- Grips a row of 128 tungsten needles, so that each bends as a cantilever when a wafer pad presses on its tip.
- Needles: 0.1 mm wire at 0.25 mm pitch, alternating between two layers 0.1 mm apart in height. From the tips they drop 0.3 or 0.4 mm, 6° off upright, to a knee. From there they slope down 7° and run straight until 6.6 mm behind the tips.
- A template holds all tips level while the needles are being fixed.
- The seat slopes with the wires, from 3 mm behind the tips. Its front edge lies 1.26 mm below them, give or take small height errors. One seat is steel, the other alumina.
- Force wanted: 10 to 30 mN a needle at 75 µm of travel.
- Nothing but needles may come within 0.15 mm of the wafer, after 0.15 mm of tip wear and at 0.1 mm of travel.
- Neighbouring needles carry separate signals.
- Service at 20 to 85 °C.
- 600 a year, two on each card.

Epoxy is cast by hand round the needles, straight onto the seat, and cures before the template comes off. It fills whatever height error the seat has, so the tips stay where the template put them. It bonds to steel and alumina alike, and insulates wires that pass about 0.17 mm apart.

The front face sets the force. With 3 mm of free wire the stiffness is 3 × 400,000 × 4.9e-6 / 27 = 0.22 N/mm, or 16 mN at 75 µm. Resin creeping 0.6 mm forward would raise that to 32 mN, over the limit.

The level top lies 0.45 mm under new tips. Wear, travel and the wafer gap use 0.15 + 0.1 + 0.15 = 0.40 mm, so the casting may stand only 0.05 mm too high.

The bed is 3.6 mm deep from front to back and ends where the wires stop being straight. Its 33 mm length covers the end needles by about 0.6 mm.

The model, in build123d:

```python
"""Output bed. Epoxy round a row of needles, cast straight onto its seat."""

from collections import namedtuple
from math import radians, tan
from build123d import *

INNER_X = 0.4
RING_W = 14
NEEDLE_D = 0.1
SLOPE = 7
TIP_LEAN = 6
UPPER, LOWER = 0.3, 0.4  # knees of the two layers, under the tips
ARM = 3  # free length
Needle = namedtuple("Needle", "knee dip shank")  # behind the bed the shanks dip away from the wafer, and the layers part
NEEDLES = {"Upper needle": Needle(UPPER, 25, 3), "Lower needle": Needle(LOWER, 55, 3), "Ground needle": Needle(UPPER, 20, 6)}
OUTPUTS, OUTPUT_PITCH = 128, 0.25  # count and pitch of the needles
BED_W, BED_L = RING_W / 2 - INNER_X - ARM, 33
BED_TOP, SEAT = 0.45, 0.9  # under the tips


def knee(depth):
    return depth * tan(radians(TIP_LEAN)), -depth


def on_slope(x, depth):
    """(x, z) from the tip, on the slope that starts at a knee of this depth."""
    return x, -depth - (x - knee(depth)[0]) * tan(radians(SLOPE))


def spaced(count, pitch):
    return [(k - (count - 1) / 2) * pitch for k in range(count)]


OUTPUT_ROW = [("Lower needle" if k % 2 else "Upper needle", y) for k, y in enumerate(spaced(OUTPUTS, OUTPUT_PITCH))]
row = OUTPUT_ROW

back = ARM + BED_W
with BuildPart() as epoxy:
    with BuildSketch(Plane.XZ):
        Polygon(on_slope(ARM, SEAT), on_slope(back, SEAT), (back, -BED_TOP), (ARM, -BED_TOP), align=None)
    extrude(amount=BED_L / 2, both=True)
    with Locations([(ARM, y, on_slope(ARM, NEEDLES[name].knee)[1]) for name, y in row]):
        Cylinder(NEEDLE_D / 2, 3 * BED_W, rotation=(0, 90 + SLOPE, 0), mode=Mode.SUBTRACT)

result = epoxy.part
```
